All controls of a bench instrument hang on this panel, 100 a year, which slides sideways between rails 117 mm apart and posts 424 mm apart; the rails back its long edges, but only M4 studs, welded to its back at (±201, ±48) mm from its centre, resist a 100 N tug on a socket. From that centre, seen from outside, it takes a 70 mm meter barrel at (0, 11.5) with 2.85 mm studs at ±28.5 both ways, an M19 lock with 16 mm flats at (-69, -8), an M12 lamp at (-69, 28) and an M9 control at (69, 12). It also takes socket bodies of 37.3 x 12 and 65.3 x 12 at (-150, 22) and (-150, -18), with 4-40 screws 46.8 and 74.8 apart, 6-32 screws 121 apart about (127.5, -47), and a row of jacks and trimmers 96.8 long and 6 high about (131.1, -47).

The tug sets the thickness, because the rails do not help against it. At the sockets, 51 mm from the nearer studs, the moment is 100 x 51 x 351 / 402 = 4,450 N·mm. In 3 mm plate that gives 33 MPa there, and 37 MPa at the meter's hole, where only 46 mm of height is left. The panel bows by up to about 4 mm; 2 mm plate would bow over three times as far.

There are no bends, so 6061-T6 can be used for its strength, laser cut and anodised. The studs are welded on before anodising, because the coat does not conduct. The outline is 423.2 x 116.4 mm, which leaves 0.3 mm at the rails and 0.4 mm at the posts.

The cut-outs also stop parts from turning. The lock's hole has flats, and the trimmers share a slot 6.6 mm high that holds their 6 mm bodies square. The sockets get 13 mm high windows with 1 mm corners.

CAD program (CadQuery, mm):

```python
"""Front panel."""

import cadquery as cq

WIDTH = 432
OPENING = 117
PANEL_T = 3
PLAY = 0.3
EDGE_R = 0.4
BLADE = 4
RAIL_L = WIDTH - 2 * BLADE
PANEL_W = RAIL_L - 2 * EDGE_R
PANEL_H = OPENING - 2 * PLAY
CLEAR4 = 3.2
CLEAR6 = 3.8
KEY_THREAD = (19, 1)
LAMP_THREAD = (12, 1)
POT_THREAD = (9, 0.75)
METER_AT = (0, 11.5)
GAIN_AT = (69, 12)
BARREL_D = 70
METER_STUDS = 57
STRIP_AT = (127.5, -47)
STRIP_SPAN = 121
JACK_SHIFT = 3.6
JACK_SLOT = (101, 6.6)
KEY_AT = (-69, -8)
KEY_FLATS = 16
LAMP_AT = (-69, 28)
SOCKETS = {24: (-150, 22), 50: (-150, -18)}
WAY_PITCH = 2.16
SOCKET_H = 12
SOCKET_BACK = 4.5  # the ribbon clamp is so much wider than the socket's mouth


def spread(dx, dy, at=(0, 0)):
    """The corners of a rectangle about a point; two points where one side is 0."""
    return sorted({(at[0] + i * dx / 2, at[1] + j * dy / 2) for i in (-1, 1) for j in (-1, 1)})


def socket_width(ways):
    return WAY_PITCH * (ways / 2 - 1) + 9


def socket_span(ways):
    return socket_width(ways) + 14  # micro-ribbon standard: screws 46.8 and 74.9 apart


STRIP_SCREWS = spread(STRIP_SPAN, 0, STRIP_AT)
METER_NUTS = spread(METER_STUDS, METER_STUDS, METER_AT)
SOCKET_SCREWS = [p for ways, at in SOCKETS.items() for p in spread(socket_span(ways), 0, at)]


def flatted(d, flats, at):
    flat = cq.Workplane("XY").center(*at).rect(d, flats).extrude(-PANEL_T)
    return cq.Workplane("XY").center(*at).circle(d / 2).extrude(-PANEL_T).intersect(flat)


def rounded(width, height, at):
    return cq.Workplane("XY").center(*at).rect(width, height).extrude(-PANEL_T).edges("|Z").fillet(1)


panel = (
    cq.Workplane("XY")
    .rect(PANEL_W, PANEL_H)
    .extrude(-PANEL_T)
    .cut(flatted(KEY_THREAD[0] + PLAY, KEY_FLATS + PLAY, KEY_AT))
    .cut(rounded(*JACK_SLOT, (STRIP_AT[0] + JACK_SHIFT, STRIP_AT[1])))
)
for ways, at in SOCKETS.items():
    panel = panel.cut(rounded(socket_width(ways) + SOCKET_BACK + 2 * PLAY, SOCKET_H + 1, at))

result = (
    panel
    .pushPoints([METER_AT]).hole(BARREL_D + 2 * PLAY)
    .pushPoints([GAIN_AT]).hole(POT_THREAD[0] + PLAY)
    .pushPoints([LAMP_AT]).hole(LAMP_THREAD[0] + PLAY)
    .pushPoints(METER_NUTS + SOCKET_SCREWS).hole(CLEAR4)
    .pushPoints(STRIP_SCREWS).hole(CLEAR6)
)
```
